- Presses on the setting spring of a hydraulic cartridge and moves along as the adjuster is turned.
- Datum: the face on the spring. The spring is 19.5 mm outside and 11.3 inside, and must be kept central.
- Adjuster: M8 x 1.25 thread through the middle. Its collar, 14 across and 2 thick, stands over the nut's far side and is the outer stop.
- Guide: a hexagonal bore, 17.2 across flats, prevents turning. At the innermost position it begins 4.7 mm beyond the datum.
- Stop nut: 10 mm across, meets the nut from the spring's side at the other end of 4.7 mm of travel.
- Up to 1.5 kN from the spring, turned under load, in mineral oil.
- 3,000 pieces a year.

A hexagon that slides in the guide is simplest to make from hexagon bar, turned and tapped. Free-cutting steel is strong enough: the thread is 7.9 mm long, or 6.3 turns of about 15.5 mm² each, so 1.5 kN presses its flanks with only 15 MPa.

The hexagon is 17 across flats, 0.2 under the guide. It is 7.9 long, so at the innermost position 3.2 mm still overlaps the guide, bevels included. A 30° bevel on the corners leads it in.

A 10 mm boss, 2.5 long, enters the spring and keeps it central. It adds to the thread's length and meets the stop nut.

On the far side a recess 14.5 across and 2.5 deep takes in the adjuster's collar. The nut can go back over the collar, which saves cartridge length, and the recess floor is the outer stop.

The model, in FreeCAD:

```python
"""Travelling nut. z = 0 on the setting spring."""

import FreeCAD as App
import Part
from FreeCAD import Vector
from math import cos, radians, sin, tan

EDGE = 0.5
LEAD = 1 / tan(radians(30))  # the bevel's growth in radius for each mm along the axis
BREAK = 0.15
BOSS_D = 10
BOSS_L = 2.5
SCREW_D = 8
NUT_AF, NUT_L, NUT_RECESS_D, NUT_RECESS = 17, 7.9, 14.5, 2.5

corner = NUT_AF / 2 / cos(radians(30))
points = [Vector(corner * cos(radians(a)), corner * sin(radians(a)), 0) for a in range(0, 360, 60)]
hexagon = Part.Face(Part.makePolygon(points + points[:1])).extrude(Vector(0, 0, NUT_L))

# The 30 degree cone on the hexagon's corners at its end face
face_r = (NUT_AF - EDGE) / 2
bevel = Part.makeCone(face_r + NUT_L * LEAD, face_r, NUT_L)
nut = hexagon.common(bevel)

boss_break = Part.makeCone(BOSS_D / 2 - BREAK, BOSS_D / 2, BREAK, Vector(0, 0, -BOSS_L))
boss = Part.makeCylinder(BOSS_D / 2, BOSS_L - BREAK, Vector(0, 0, BREAK - BOSS_L))
nut = nut.multiFuse([boss, boss_break])

screw_hole = Part.makeCylinder(SCREW_D / 2, BOSS_L + NUT_L + 2, Vector(0, 0, -BOSS_L - 1))
recess = Part.makeCylinder(NUT_RECESS_D / 2, NUT_RECESS + 1, Vector(0, 0, NUT_L - NUT_RECESS))
nut = nut.cut(screw_hole).cut(recess)

result = nut.removeSplitter()
Part.show(result)
```
